We need a seal under the lid of a small bench instrument that gets splashed with buffer and dilute acid. It lies on a flat plastic ledge that runs right round inside the case. The ledge measures 145.2 x 175.2 mm outside, against the walls, and 139.2 x 169.2 inside.

A stiff frame comes down on it and stops 1.4 mm above the ledge at its screws. These are up to 56 mm apart, and between them the frame may lift by 0.1 mm. The frame's edge stays 0.8 mm short of the walls all round. That open joint is later filled from above with silicone, which must not run down into the electronics. The seal has to stay in place while the frame is lowered. We build 20 instruments a year.

The gap varies from 1.4 mm at the screws to 1.5 between them, so the seal must be soft and springy. Foam 2 mm thick is squeezed by 30% at the screws and still by 25% midway. It has to be closed-cell, or liquid would soak through it.

I make it one unbroken ring over the full 3 mm of the ledge, because a joint between strips would be the first place to leak. At full width it also closes the bottom of the 0.8 mm joint. There the frame doesn't press on it, so it stands at its free height and gives the silicone a floor.

Self-adhesive foam stays put while the frame comes down. It is laser-cut with its liner on, which needs no cutting die for 20 a year. The foam must be free of chlorine, such as an EPDM foam with no neoprene blended in: neoprene and PVC foams give off hydrogen chloride under the laser, which harms the lungs and rusts the machine. The corners have a 1 mm radius.

The part in CadQuery (millimetres):

```python
"""Gasket."""

import cadquery as cq

CASE_W = 150
CASE_D = 180
WALL = 2.4
GASKET_T = 2
LEDGE_W = 3
ROOM_W, ROOM_D = CASE_W - 2 * WALL, CASE_D - 2 * WALL
TOP_R = 1
MOUTH_W, MOUTH_D = ROOM_W - 2 * LEDGE_W, ROOM_D - 2 * LEDGE_W

mouth = cq.Workplane("XY").rect(MOUTH_W, MOUTH_D).extrude(GASKET_T).edges("|Z").fillet(TOP_R)

result = (
    cq.Workplane("XY")
    .rect(ROOM_W, ROOM_D)
    .extrude(GASKET_T)
    .edges("|Z")
    .fillet(TOP_R)
    .cut(mouth)
)
```
